A lift's side support is locked by a small latch frame that swivels between two fixed points. This part is the inner one, on the mast's side plate. The datum is the swivel axis.

- The swivel is a shoulder screw, 12 mm in diameter with a 16 mm long shoulder. The shoulder also passes through 6 mm of frame and a 2 mm gap.
- The mast's side plate is flat and upright. Measured square to the plate, it is 27.5 mm from the point on the axis 5 mm beyond the frame.
- The latch frame is turned 30 degrees in plan, so this part leaves the plate 30 degrees off square.
- The screw loads it with up to 2.2 kN in the plane of the frame, 3.3 kN in the proof test.
- Two on each lift, 3,000 a year, outdoors.

The part is a short cantilever loaded in its own plane, so a flat bar standing on edge suits it. S355 bar of 40 x 6 mm needs only a saw and a drill. A bent bracket would add a press operation for nothing.

The end is mitred at 30 degrees to lie flat on the side plate. Along the bar, the screw hole is 31.8 mm from the middle of the mitre and 20 mm from the free end. In the proof test the moment at the weld is 3.3 kN x 33.5 mm = 111 N·m, which gives about 69 MPa.

The thickness of 6 mm leaves 2 mm of the shoulder free, so the nut can't clamp the swivel. The hole is 12.3 mm, which allows for zinc, paint and a little weld distortion. The part is welded on and coated with the base.

The part in OpenSCAD (millimetres):

```openscad
// Latch lug.

$fn = 96;

BOX_W = 136;
PLATE_T = 6;
SHIM_T = 1.5;
MAST_CHEEK_X = BOX_W / 2 + SHIM_T + PLATE_T;
STAB_PIVOT = [180, 338, 250];
STAB_TURN = 30;
BRACE_X = -56;
LATCH_GAP = 2;
LATCH_BAR_H = 40;
LATCH_SCREW = [12, 16];
JAW_Y = -46;

LATCH_LUG_Y = JAW_Y - 1.5 * PLATE_T - LATCH_GAP;
LATCH_X = STAB_PIVOT[0] + BRACE_X * cos(STAB_TURN) + LATCH_LUG_Y * sin(STAB_TURN);
LATCH_LUG_L = (LATCH_X - MAST_CHEEK_X) / cos(STAB_TURN);

half_t = PLATE_T / 2;
slant = half_t * tan(STAB_TURN);

module lug() {
    rotate([90, 0, 0])
        linear_extrude(height = LATCH_BAR_H, center = true)
            polygon([
                [-half_t, LATCH_BAR_H / 2],
                [half_t, LATCH_BAR_H / 2],
                [half_t, -LATCH_LUG_L + slant],
                [-half_t, -LATCH_LUG_L - slant],
            ]);
}

module screw_hole() {
    rotate([0, 90, 0])
        cylinder(h = 2 * PLATE_T, r = LATCH_SCREW[0] / 2 + 0.15, center = true);
}

difference() {
    lug();
    screw_hole();
}
```
